- Clamps a pair of angular contact bearings into the bracket of a ball screw, so that the screw has no end play.
- Datum: the screw's axis and the bracket's face.
- The bearings' outer rings are 28 across and stand 0.3 proud of the face. Only they may be touched: the inner ring turns, up to 17.1 across, and a turning spacer, 16.5 across, passes through.
- The bracket has four M3 threads, 8 deep, at ±12.5 both ways from the axis.
- Load: 510 N of thrust away from the bracket, changing direction with every start and stop.
- Room: 15 out from the face, screw heads included; from the axis 25 to each side, 20 up and 19 down, where an air way opens.
- 600 a year, in a clean room.

A flat plate does it: 34 mm square, 5 thick, laser-cut from stainless 304, with the four 3.4 mm screw holes drilled afterwards. Passivated, it has no coating to wear off against the rings.

The eye is 23 mm. That leaves a 2.5 mm wide band pressing on the nearer outer ring, and more than 3 mm around the turning spacer.

The thrust comes to 510/4 = 128 N a screw. The screws stand 17.7 from the axis and the pressed band about 12.8, so the corners reach out only 4.9, no more than the plate's thickness. They stay stiff, and the clamping force lasts. The back stays flat: the 0.3 gap to the bracket guarantees that the screws pull on the bearings.

With M3 cap heads it stands 8.3 out from the face, well inside the 15.

The model, in CadQuery:

```python
"""Retainer. The origin is on the screw's axis, in the face under the screw heads, 5.3 out from the bracket's face; +z points toward the bracket."""

import cadquery as cq

SHOULDER_D = 23
RETAINER_W, RETAINER_T, RETAINER_SCREW = 34, 5, 12.5
CLEAR = {3: 3.4, 4: 4.5, 5: 5.5, 6: 6.6}

retainer = (
    cq.Workplane("XY")
    .box(RETAINER_W, RETAINER_W, RETAINER_T, centered=(True, True, False))
    .edges("|Z")
    .fillet(3)
    # room for the spacer
    .faces(">Z")
    .workplane(origin=(0, 0, RETAINER_T))
    .hole(SHOULDER_D)
    # retainer screws
    .faces(">Z")
    .workplane(origin=(0, 0, RETAINER_T))
    .rarray(2 * RETAINER_SCREW, 2 * RETAINER_SCREW, 2, 2)
    .hole(CLEAR[3])
)

result = retainer
```
